Between a robot's white front and its glossy chest insert lies a satin black V-shaped band. Please design it. Origin: floor, body centre; x sideways, y rearward, z up, in mm.

Its skin continues the body's, with half widths and forward depths of 172/177 at z = 460, 186/201 at 600, 186/180 at 708 and 156/139 at 772. It ends at a side seam at y = 0. Behind that seam the back cover has a groove along the inside of its edge, about 1.5 mm deep and 4.6 long in y, from about z = 759 to 775.

The outer edge runs through (x, z) = (0, 416), (±79, 482), (±140, 604), (±175, 743), where the white shell offers a 6 mm ledge 1.5 below the skin. Behind the lower tip the shell's sprue tab stands up to z = 445, 24 mm wide and 2.8 below the skin. The inner edge runs through (0, 616), (±90, 644), (±141, 730), (±143, 780), where the insert arrives with a 1.5 mm lip.

The frame has 6 mm screw holes at (±133, -120, 672). A range sensor looks forward at z = 593, with an 8 mm lens and screw holes at x = ±16, y = -184. A trim ring with a 10.9 mm spigot surrounds the lens. Yearly need: 1,500.

The band is a link in a bonded chain, so each edge is half a joint. Outside, the outer 1.5 mm of its 3 mm wall runs on as a lip over the white shell's ledge. Inside, the inner half stays as a 6 mm ledge for the insert. Gaps of 0.5 mm show as even seams.

It is moulded in black ABS and left unpainted. Two bosses take 3.5 mm screws from the frame, so the upper front does not hang on adhesive alone. Two smaller ones hold the range sensor behind an 11 mm hole, which also takes the trim ring's spigot.

Along the insert the skin rolls down by 0.9 mm over a width of about 5 mm. This fades out between 715 and 740 mm height, towards the shoulders.

The sprue stands on a tab that the insert later covers, and is bored away. A recess 0.4 mm deep inside the lower tip clears the white shell's own tab. At the side seam, short lips reach behind the neighbouring back cover.

CAD program (FreeCAD, mm):

```python
"""V surround."""

import math
import FreeCAD as App
import Part
from FreeCAD import Vector

WALL = 3.0  # body covers
SEAM = 0.5  # gap between two covers
LAP = 6  # width of the rebate in which one cover lies on the next
BOND = 0.1  # bond line in a rebate
DRAFT = 1.5
BODY = (
    (30, 208, 224, 222, 2.0, 2.0),
    (85, 210, 223, 222, 2.0, 2.0),
    (145, 206, 214, 216, 2.0, 2.0),
    (220, 185, 193, 192, 2.0, 2.0),
    (300, 164, 174, 165, 2.1, 2.0),
    (380, 163, 169, 159, 2.2, 2.0),
    (460, 172, 177, 164, 2.35, 2.05),
    (535, 180, 192, 171, 2.45, 2.1),
    (600, 186, 201, 175, 2.5, 2.1),
    (660, 189, 195, 175, 2.55, 2.1),
    (708, 186, 180, 170, 2.6, 2.1),
    (746, 176, 161, 160, 2.65, 2.1),
    (772, 156, 139, 145, 2.6, 2.1),
    (787, 124, 111, 121, 2.5, 2.1),
    (795, 84, 78, 84, 2.3, 2.1),
    (799, 40, 40, 40, 2.1, 2.1),
)
HEM_Z = 72  # lower edge of the skirt at the side seam
NECK_R = 52
LIP, LIP_FOCUS_Z = 4, 650
SURROUND_LIPS = ((33.5, 40.5),)
FRONT_GATE = (434, -26)
SURROUND_GATE = (630, -24)
GATE_W = 24
GATE_HOLE = 8
FRONT_FOCUS = Vector(0, 120, 650)
V_EDGE = ((0, -172, 416), (24, -172, 425), (48, -172, 445), (79, -172, 482), (103, -171, 523), (123, -166, 565), (140, -156, 604),
          (153, -143, 645), (163, -124, 685), (170, -96, 718), (175, -52, 743), (175, 0, 750), (175, 25, 751))
INSERT_EDGE = ((0, -201, 616), (30, -200, 618), (61, -195, 627), (90, -186, 644), (113, -172, 671), (131, -152, 702), (141, -130, 730),
               (148, -101, 755), (149, -60, 772), (143, 0, 780), (138, 25, 781))
ROLL, ROLL_Z = (10, 1.3), (715, 765)  # the arc that cuts the rolled edge along the chest insert: reach from the seam and greatest depth, and the heights over which it lifts clear of the skin
CHEST_EYE_D, CHEST_EYE_Z = 14, 593
HUB_R, HUB_Z = 101, 615  # black shoulder socket
NECK_GAP = 2
PLATE = 3.04
POST = 20
POST_Y = 65
POST_FACE = POST_Y + POST / 2
BAR_X = 133
BAR_SPACER = 42
FRONT_BARS = ((330, 0), (535, BAR_SPACER), (672, BAR_SPACER))  # height, and distance from the posts
CHEST_SEAT_Y, CHEST_HOLES = -184, 16
X, Y, Z = Vector(1, 0, 0), Vector(0, 1, 0), Vector(0, 0, 1)
FAR = 900


def tan(degrees):
    return math.tan(math.radians(degrees))


def pair(x, y, z):
    return [Vector(x, y, z), Vector(-x, y, z)]


def mirrored(edge):
    """The points of an edge from its far right end to its far left end."""
    return [Vector(-x, y, z) for x, y, z in edge[:0:-1]] + [Vector(*p) for p in edge]


def spline(points, **options):
    curve = Part.BSplineCurve()
    curve.interpolate(points, **options)
    return curve.toShape()


def clamped_spline(points, first, last):
    """A cubic spline through points at the parameters 0, 1, 2..., with first and last as its end derivatives."""
    n = len(points) - 1
    inner = [points[0] * 3 + first, *(p * 6 for p in points[1:-1]), points[-1] * 3 - last]
    pivots = [2.0] + [4.0] * (n - 1) + [2.0]
    for k in range(1, n + 1):
        inner[k] = inner[k] - inner[k - 1] * (1 / pivots[k - 1])
        pivots[k] -= 1 / pivots[k - 1]
    inner[n] = inner[n] * (1 / pivots[n])
    for k in range(n - 1, -1, -1):
        inner[k] = (inner[k] - inner[k + 1]) * (1 / pivots[k])
    poles = [points[0], points[0] + first * (1 / 3), *inner[1:-1], points[-1] - last * (1 / 3), points[-1]]
    curve = Part.BSplineCurve()
    curve.buildFromPolesMultsKnots(poles, [4] + [1] * (n - 1) + [4], [float(k) for k in range(n + 1)], False, 3)
    return curve.toShape()


def peg(point, way, d, length, draft=0.0):
    """A cylinder from point along way, which widens by the draft."""
    if draft:
        return Part.makeCone(d / 2, d / 2 + length * tan(draft), length, point, way)
    return Part.makeCylinder(d / 2, length, point, way)


def bosses(seats, way, screw, inside, reach=60):
    """Cored bosses for thread-forming screws, from their seats along way to the wall round the solid inside."""
    posts = []
    for point in seats:
        post = peg(point, way, 2 * screw + 0.2, reach, 0.6)
        post = post.cut(peg(point, way, 0.8 * screw, reach, -0.5))
        posts.append(post.common(inside))
    return posts


def section(z, half, front, back, n_front, n_back, lean=0.0):
    """One row as a wire. Each half leans in from the seam at y = 0 by the slope lean, which is its draft."""
    edges, steps = [], 16
    for side, depth, n in ((1, -front, n_front), (-1, back, n_back)):
        points = []
        for k in range(steps + 1):
            c, s = side * math.cos(math.pi * k / steps), math.sin(math.pi * k / steps) * (0 < k < steps)
            full = (abs(c) ** n + s ** n) ** (-1 / n)
            points.append(Vector(c * full * (half - lean * abs(depth) * s * full * (1 - s * full)), s * full * depth, z))
        ways = [Vector(-side * lean * abs(depth), way * depth, 0) * (math.pi / steps) for way in (1, -1)]
        edges.append(clamped_spline(points, *ways))
    return Part.Wire(edges)


def hull(rows, inset=0.0, draft=0.0):
    """The solid through the rows, or the one that lies inset inside it."""
    wires = []
    for k, row in enumerate(rows):
        slopes = []
        for i in (1, 2, 3):
            chords = [Vector(b[i] - a[i], b[0] - a[0], 0) for a, b in zip(rows, rows[1:])][max(k - 1, 0):k + 1]
            slope = Vector()
            for c in chords:
                slope = slope + c * (1 / c.Length ** 2)
            slope.normalize()
            slopes.append(slope)
        rise = inset * slopes[0].x
        sizes = [size - (inset - rise * slope.x) / slope.y for size, slope in zip(row[1:4], slopes)]
        wires.append(section(row[0] + rise, *sizes, *row[4:], tan(draft) / max(slopes[0].y, 0.3)))
    return Part.makeLoft(wires, True, False, False, 8)


def body(inset=0.0):
    return hull(BODY, inset, DRAFT)


skin = body()
front_skin = min(skin.Faces, key=lambda f: f.CenterOfMass.y)


def skin_spot(start, end):
    """Where the line from start to end enters the front of the body, and the normal there."""
    inside = Part.makeLine(start, end).common(skin)
    spot = min((v.Point for v in inside.Vertexes), key=lambda p: (p - start).Length)
    out = front_skin.normalAt(*front_skin.Surface.parameter(spot))
    return spot, out * math.copysign(1, out.dot(start - end))


def fan(edge, focus, grow=0.0):
    """The room that a panel takes, seen from its focus; grow widens it along the skin."""
    points = mirrored(edge)
    way, far = math.copysign(1, focus.y), []
    for k, p in enumerate(points):
        along = points[min(k + 1, len(points) - 1)] - points[max(k - 1, 0)]
        ray = p + along.cross(p - focus).normalize() * (way * grow) - focus
        far.append(focus + ray * (400 / abs(ray.y)))
    frame = [far[-1], *(Vector(p.x, p.y, 2000) for p in (far[-1], far[0])), far[0]]
    steps = [0.0]
    for a, b in zip(points, points[1:]):
        steps.append(steps[-1] + (b - a).Length)
    mouth = Part.Wire([spline(far, Parameters=steps), *(Part.makeLine(a, b) for a, b in zip(frame, frame[1:]))])
    tip = mouth.copy()
    tip.scale(0.1, focus)
    return Part.makeLoft([mouth, tip], True, True)


def opening(part, room):
    """Cuts the opening for a panel, and leaves the inner half of the wall as a ledge. room(grow) is the panel's room."""
    part = part.cut(room(-LAP))
    return part.cut(room(SEAM / 2).cut(body((WALL + BOND) / 2)))


def panel(part, room):
    """Keeps a panel, with the outer half of the wall as a lip that lies on the ledge."""
    part = part.common(room(-SEAM / 2))
    return part.cut(body((WALL - BOND) / 2).cut(room(-LAP - SEAM)))


def v_room(grow):
    return fan(V_EDGE, FRONT_FOCUS, grow)


def insert_room(grow):
    return fan(INSERT_EDGE, FRONT_FOCUS, grow)


def body_half():
    """The wall of the body's front, from the hem to the neck."""
    outline = [(-SEAM / 2, HEM_Z), (-300, HEM_Z - 300 * tan(0.7)), (-300, FAR), (-SEAM / 2, FAR), (-SEAM / 2, HEM_Z)]
    half = Part.Face(Part.makePolygon([Vector(-300, y, z) for y, z in outline])).extrude(X * 600)
    half = half.common(skin).cut(body(WALL))
    half = half.cut(peg(Vector(0, 0, 770), Z, 2 * (NECK_R + NECK_GAP), 50))
    return half.cut(peg(Vector(-300, 0, HUB_Z), X, 2 * (HUB_R + SEAM), 600))


def seam_line():
    """Points along the inner edge of the left side seam: their angle, their place, and the way out through the wall."""
    edge, line = max(body(WALL).Edges, key=lambda e: e.CenterOfMass.x), []
    for p in edge.discretize(901):
        normal = edge.tangentAt(edge.Curve.parameter(p)).cross(Y)
        ray = p - Z * LIP_FOCUS_Z
        line.append((math.degrees(math.atan2(ray.z, ray.x)), p, normal * math.copysign(1, normal.dot(X + Z))))
    return line


def seam_strip(span, sections):
    """A strip along both side seams. A section is its y, and how far its two edges lie outside the wall's inner face."""
    line = seam_line()
    within = [k for k, (angle, _, _) in enumerate(line) if span[0] < angle < span[1]]
    start, length = within[0], within[-1] - within[0]
    steps = max(length // 15, 3)
    stations, wires = [line[start + length * k // steps] for k in range(steps + 1)], []
    for y, *offsets in sections:
        inner, outer = ([Vector(p.x, y, p.z) + out * offset for _, p, out in stations] for offset in offsets)
        wires.append(Part.Wire([spline(inner), Part.makeLine(inner[-1], outer[-1]), spline(outer[::-1]), Part.makeLine(outer[0], inner[0])]))
    strip = Part.makeLoft(wires, True, True)
    return [strip, strip.mirror(Vector(), X)]


def lips(spans):
    return [strip for span in spans for strip in seam_strip(span, ((-1, 0.15, 1.5), (LIP, 0.35, 1.25)))]


def gate_room(gate, grow, depth):
    """The outline of a gate's tab, from depth under the skin inward."""
    z, reach = gate
    z += math.copysign(10, reach)
    r, h = GATE_W / 2 + grow, (42 - GATE_W) / 2
    a, b, c, d = (Vector(x, -130, z + up) for x, up in ((r, -h), (r, h), (-r, h), (-r, -h)))
    slot = Part.Wire([
        Part.makeLine(a, b),
        Part.Arc(b, Vector(0, -130, z + h + r), c).toShape(),
        Part.makeLine(c, d),
        Part.Arc(d, Vector(0, -130, z - h - r), a).toShape(),
    ])
    return Part.Face(slot).extrude(Y * -100).common(body(depth))


def gate_tab(gate):
    """A tab as thick as the wall, through which the melt fans out into it."""
    spot, out = skin_spot(Vector(0, -FAR, gate[0]), Vector(0, 0, gate[0]))
    tab = Part.makeCone(GATE_HOLE / 2 + 2, abs(gate[1]), WALL, spot - out * (2 * WALL - 0.2), out)
    tab = tab.fuse(Part.makeCylinder(abs(gate[1]), 2, spot - out * (WALL - 0.2), out))
    return tab.common(gate_room(gate, 0, WALL - 0.2))


def bar_seats(bars):
    return [p for z, off in bars for p in pair(BAR_X, -(POST_FACE + off + PLATE), z)]


def roll():
    """What the surround's rounded edge takes from its wall."""
    seam, (width, depth), wires = spline(mirrored(INSERT_EDGE[:9])), ROLL, []
    for p in seam.discretize(31):
        ray = p - FRONT_FOCUS
        spot, out = skin_spot(FRONT_FOCUS + ray * 2, FRONT_FOCUS)
        lift = (depth + 0.5) * max(spot.z - ROLL_Z[0], 0) / (ROLL_Z[1] - ROLL_Z[0])
        away = seam.tangentAt(seam.Curve.parameter(p)).cross(out).normalize()
        a, b, c, d, e = (spot + away * u + out * (h + lift) for u, h in ((-1.2, -depth), (width / 3, -depth / 4), (width, 0.25), (width, 3), (-1.2, 3)))
        wires.append(Part.Wire([Part.Arc(a, b, c).toShape(), Part.makeLine(c, d), Part.makeLine(d, e), Part.makeLine(e, a)]))
    return Part.makeLoft(wires, True, False, False, 8)


def moulded_v_surround():
    surround = panel(body_half(), v_room)
    surround = opening(surround, insert_room)
    surround = surround.cut(roll())
    inside = body(1)
    posts = bosses(bar_seats(FRONT_BARS[2:]), -Y, 3.5, inside)
    posts += bosses(pair(CHEST_HOLES, CHEST_SEAT_Y, CHEST_EYE_Z), -Y, 2.9, inside)
    for post in posts:
        surround = surround.fuse(post)
    surround = surround.cut(peg(Vector(0, -190, CHEST_EYE_Z), -Y, CHEST_EYE_D - 3, 20))
    for lip in lips(SURROUND_LIPS):
        surround = surround.fuse(lip)
    surround = surround.fuse(gate_tab(SURROUND_GATE))
    return surround.cut(gate_room(FRONT_GATE, 1, WALL - 0.4))


def make_v_surround():
    """A cover whose sprue is bored away."""
    cover = moulded_v_surround()
    cover = cover.cut(peg(Vector(0, -130, SURROUND_GATE[0]), -Y, GATE_HOLE, 100))
    return cover.removeSplitter()


result = make_v_surround()
Part.show(result)
```
